Needed: 200 a year of the plate that closes a wheel-hub motor and carries its planetary gears. Distances are from the motor can's front face, plus being outward.

- Can: 85 mm bore, 95 outside, eight M2.5 threads on an 89.6 circle. Coils reach to -2.5.
- Sun shaft's bearing, 10 x 22 x 6, from -2.5 to +3.5. Its outer ring stands still and a light spring pushes it outward. The 15.2 mm pinion must pass through the plate.
- Three 6 mm planet pins on a 48 circle; the planets start at +4.75. Each pin takes about 630 N at peak torque.
- A carrier stands on the plate at +4.5, held by three M4 screws on a 55 circle, midway between the pins. It holds the outer wheel bearing at +38, which takes 1.7 kN when the wheel drops off a step.
- A ring gear turns from +5.5 outward, between 81 and 97 mm diameter, and the hub turns round everything at 97.

The wheel bearing's load decides the material. It tips the carrier with 1.7 kN x 33.5 mm = 57 N m, so the worst M4 screw pulls with 2 x 57 / (3 x 0.0275) = 1.4 kN on threads in a 6 mm plate. I choose 7075-T6 for those threads, turned and then drilled.

A spigot 1.5 mm deep centres the plate in the can and stays 1 mm off the coils. The bearing slides into a 22 mm seat and stops against a 1 mm lip, whose 20 mm bore lets the pinion through. The pin holes are 0.03 under size, for a press fit.

The outer rim lies 2 mm below the middle land. The M2.5 heads, 1.4 high, then end at +3.9, 1.6 clear of the ring gear. On the land's level they would reach +5.9 and strike it.

CAD program (FreeCAD, mm):

```python
"""Gear plate. z points outward from the wheel's middle plane; the motor can's front face is at z = 12.5."""

import math
import FreeCAD as App
import Part
from FreeCAD import Vector

MODULE = 0.8
SUN_TEETH = 17
PLANET_TEETH = 43
PLANET_R = MODULE * (SUN_TEETH + PLANET_TEETH) / 2
STATOR_R = 42.5
CAN_TOP = 12.5
CAN_SCREW_R = 44.8
PLATE_R, PLATE_Z, PLATE_RIM, PLATE_TOP, PLATE_SCREWS = 48, 11, 15, 17, 8
CARRIER_POST_R = 27.5
PIN_D = 6
SUN_BEARING_Z = 10
CLEAR = {2.5: 2.7, 3: 3.4, 4: 4.5, 5: 5.5, 6: 6.6, 8: 9, 10: 11}


def sin(a):
    return math.sin(math.radians(a))


def cos(a):
    return math.cos(math.radians(a))


def circle_of(r, count, start=0):
    return [(r * cos(start + k * 360 / count), r * sin(start + k * 360 / count)) for k in range(count)]


def broken(rows):
    """The points of an outline whose rows are (r, z) or (r, z, chamfer)."""
    points = []
    for k, row in enumerate(rows):
        here = Vector(row[0], 0, row[1])
        if len(row) == 2:
            points.append(here)
            continue
        for other in (rows[k - 1], rows[(k + 1) % len(rows)]):
            along = Vector(other[0], 0, other[1]) - here
            along.normalize()
            points.append(here + along * row[2])
    return points


def spin(rows):
    """Revolves a half section about z."""
    points = broken(rows)
    half = Part.Face(Part.makePolygon(points + points[:1]))
    return half.revolve(Vector(0, 0, 0), Vector(0, 0, 1), 360)


def bore(d, z0, z1, points):
    return [Part.makeCylinder(d / 2, z1 - z0, Vector(x, y, z0)) for x, y in points]


SLIP = 0.02
PRESS = 0.015
SEAT = 0.007
GEAR_PLATE = [(11 + SEAT, PLATE_Z, 0.3), (STATOR_R - SLIP, PLATE_Z, 0.3), (STATOR_R - SLIP, CAN_TOP), (PLATE_R, CAN_TOP), (PLATE_R, PLATE_RIM), (41.5, PLATE_RIM), (41.5, PLATE_TOP, 0.3),
              (10, PLATE_TOP), (10, SUN_BEARING_Z + 6), (11 + SEAT, SUN_BEARING_Z + 6)]
CAN_HOLES = circle_of(CAN_SCREW_R, PLATE_SCREWS)
PIN_HOLES, POST_HOLES = circle_of(PLANET_R, 3), circle_of(CARRIER_POST_R, 3, 60)

plate = spin(GEAR_PLATE)
holes = bore(CLEAR[2.5], CAN_TOP, PLATE_RIM, CAN_HOLES)
holes += bore(PIN_D - 2 * PRESS, PLATE_Z, PLATE_TOP, PIN_HOLES)
holes += bore(4, PLATE_Z, PLATE_TOP, POST_HOLES)

result = plate.cut(holes).removeSplitter()
Part.show(result)
```
